- Holds and guides 100 No. 10 staples in a stapler, and clamps the paper with its nose. Crown 9.3 mm, legs 4.8 mm, wire 0.5 mm along the strip; 100 make 50 mm.
- Datum: the axis of the 3 mm rear pin on which it turns. Distances run forwards.
- A fixed 3 mm pin crosses at 8.5 mm. It must stop the magazine's rise when level with the datum. As the nose swings down 6.76°, this pin rises 1 mm in the magazine.
- Driver blade: 9.2 x 0.35 mm, coming down with its front face 68.5 mm out. Only one staple may pass with it.
- Pusher: straddles the floor like a staple. Its central foot, 2.8 mm wide on a 1.1 mm stem, must be held down along the track.
- Driver arm: walls 11 mm apart. Its two dimples, 2 mm across at the root and 0.6 mm high, latch here at 13.2 mm, and move from 0.15 to 1.3 mm below the datum in each stroke.
- 20,000 strokes; 500,000 a year.

The track needs thin, hard, accurate walls, so I press it from 0.6 mm DC01 in a progressive die. A thin case resists the blade's rubbing, and nickel keeps off rust.

- **Track:** 9.6 mm inside, for 0.15 mm of play on each side of the crown.
- **Nose:** two flaps fold in to close the front, and a lip leads the blade in. The floor stops 0.65 mm short of them: one 0.5 mm wire passes, two do not.
- **Rails:** two strips of the floor fold up at 45° and hold the pusher's foot down.
- **Fixed pin:** it runs in an upright slot 4.4 mm high. The slot's lower end stops the rise; 0.4 mm is spare at the other end.
- **Latch:** slots 3.15 mm high and 2 mm wide let the dimples move during the stroke. A V notch in the wall's edge above leads them in on closing.

Long windows in the front half of the walls show when the strip runs low.

CAD program (CadQuery, mm):

```python
"""Magazine."""

import math

import cadquery as cq

PIN_D = 3
PIN_HOLE = 3.1
REAR_X = 8.5
MAG_T, MAG_R, MAG_HALF, MAG_Z = 0.6, 0.3, 5.4, -4.1
MAG_BEND, MAG_FLOOR = MAG_Z + MAG_T + MAG_R, MAG_Z + MAG_T
NOSE_X, NOSE_TOP, EXIT_SLOT, FLAP_GAP = -68.6, 5.8, 0.65, 0.2
LIP_Z, LIP_L, LIP_HALF = NOSE_TOP - MAG_T - MAG_R, 0.6, 4.2  # the nose's lip leads the blade in
MAG_WALL = [(NOSE_X + EXIT_SLOT, MAG_BEND, 0), (NOSE_X + MAG_R, MAG_BEND, 0), (NOSE_X + MAG_R, NOSE_TOP, 0), (-67, NOSE_TOP, 0.4),
            (-65.9, 3.6, 0.6), (-39.5, 3.2, 0.6), (-38, 4.9, 0.6), (-13.9, 4.9, 0.5), (-13.2, 1.9, 0.4), (-11, 4.9, 0.5),
            (3.2, 4.9, 3.5), (3.2, MAG_BEND, 0)]  # its V notch leads the arm's dimple in
MAG_WINDOWS = [(-57.8, -0.3, 13.4, 2), (-44.7, -0.3, 7.1, 2)]  # centre, length, height
RAIL_XS, RAIL_Y, RAIL_ANGLE, RAIL_LENGTH, RAIL_RELIEF = (-64, -1.2), 3, 45, 2.2, 0.8
RISE_SLOT = (-REAR_X, 0.7, PIN_D + 1.4, PIN_D + 0.4)  # centre, height, width; the fixed pin in it stops the magazine's rise
LATCH_SLOT = (-13.2, -0.75, 3.15, 2)  # centre, height, width; the arm's dimple rides in it


def outline(sketch, corners):
    """Sketches a closed outline with rounded corners; the first corner is sharp."""
    points = [cq.Vector(x, y) for x, y, _ in corners]
    at = points[0]
    sketch = sketch.moveTo(at.x, at.y)
    for i in range(1, len(corners)):
        corner, radius = points[i], corners[i][2]
        back = (points[i - 1] - corner).normalized()
        ahead = (points[(i + 1) % len(points)] - corner).normalized()
        half_angle = back.getAngle(ahead) / 2
        setback = radius / math.tan(half_angle)
        bend = corner + back * setback
        if (bend - at).Length > 1e-6:  # bends may start right at the last corner
            sketch = sketch.lineTo(bend.x, bend.y)
            at = bend
        if radius:
            middle = corner + (back + ahead).normalized() * (radius / math.sin(half_angle) - radius)
            at = corner + ahead * setback
            sketch = sketch.threePointArc((middle.x, middle.y), (at.x, at.y))
    return sketch.close()


def channel(wall, half, t, r, web_z):
    """A web at web_z (its outer face) with two walls; the wall's first and last corners end the bend."""
    (x0, bend, _), (x1, _, _) = wall[0], wall[-1]
    section = [(half, bend, 0), (half, web_z, t + r), (-half, web_z, t + r), (-half, bend, 0),
               (t - half, bend, 0), (t - half, web_z + t, r), (half - t, web_z + t, r), (half - t, bend, 0)]
    part = outline(cq.Workplane("YZ", origin=(x0, 0, 0)), section).extrude(x1 - x0)
    for y in (half, t - half):
        part = part.union(outline(cq.Workplane("XZ", origin=(0, y, 0)), wall).extrude(t))
    return part


inner = MAG_HALF - MAG_T
magazine = channel(MAG_WALL, MAG_HALF, MAG_T, MAG_R, MAG_Z)

openings = cq.Workplane("XZ").circle(PIN_HOLE / 2)
for x, z, length, height in MAG_WINDOWS:
    openings = openings.pushPoints([(x, z)]).slot2D(length, height)
for x, z, height, width in (RISE_SLOT, LATCH_SLOT):
    openings = openings.pushPoints([(x, z)]).slot2D(height, width, 90)
magazine = magazine.cut(openings.extrude(MAG_HALF, both=True))

magazine = magazine.cut(
    cq.Workplane("XY", origin=(RAIL_XS[0] - RAIL_RELIEF, 0, MAG_Z))
    .box(RAIL_XS[1] - RAIL_XS[0] + 2 * RAIL_RELIEF, 2 * (RAIL_Y + MAG_R), MAG_T, centered=(False, True, False))
)

# rails that hold the pusher down
angle = math.radians(RAIL_ANGLE)
setback = (MAG_R + MAG_T) * math.tan(angle / 2)
tip_y = -RAIL_Y + setback + (setback + RAIL_LENGTH) * math.cos(angle)
tip_z = MAG_Z + (setback + RAIL_LENGTH) * math.sin(angle)
rail = outline(
    cq.Workplane("YZ", origin=(RAIL_XS[0], 0, 0)),
    [(-RAIL_Y - MAG_R, MAG_Z, 0), (-RAIL_Y + setback, MAG_Z, MAG_R + MAG_T), (tip_y, tip_z, 0),
     (tip_y - MAG_T * math.sin(angle), tip_z + MAG_T * math.cos(angle), 0),
     (-RAIL_Y + MAG_R * math.tan(angle / 2), MAG_FLOOR, MAG_R), (-RAIL_Y - MAG_R, MAG_FLOOR, 0)],
).extrude(RAIL_XS[1] - RAIL_XS[0])
magazine = magazine.union(rail).union(rail.mirror("XZ"))

# two flaps close the nose
flap = outline(
    cq.Workplane("XY", origin=(0, 0, MAG_BEND)),
    [(NOSE_X + MAG_R, -inner, 0), (NOSE_X, -inner, MAG_R), (NOSE_X, -FLAP_GAP / 2, 0),
     (NOSE_X - MAG_T, -FLAP_GAP / 2, 0), (NOSE_X - MAG_T, -MAG_HALF, MAG_R + MAG_T), (NOSE_X + MAG_R, -MAG_HALF, 0)],
).extrude(LIP_Z - MAG_BEND)
lip_x = NOSE_X - MAG_T - MAG_R - LIP_L
lip = outline(
    cq.Workplane("XZ", origin=(0, -FLAP_GAP / 2, 0)),
    [(NOSE_X, LIP_Z, 0), (NOSE_X, NOSE_TOP, MAG_R + MAG_T), (lip_x, NOSE_TOP, 0),
     (lip_x, NOSE_TOP - MAG_T, 0), (NOSE_X - MAG_T, NOSE_TOP - MAG_T, MAG_R), (NOSE_X - MAG_T, LIP_Z, 0)],
).extrude(LIP_HALF - FLAP_GAP / 2)
foot = cq.Workplane("XY", origin=(NOSE_X - MAG_T, MAG_R - inner, MAG_Z)).box(
    MAG_T, inner - MAG_R - FLAP_GAP / 2, MAG_BEND - MAG_Z, centered=False
)
flap = flap.union(lip).union(foot)
magazine = magazine.union(flap).union(flap.mirror("XZ"))

result = magazine
```
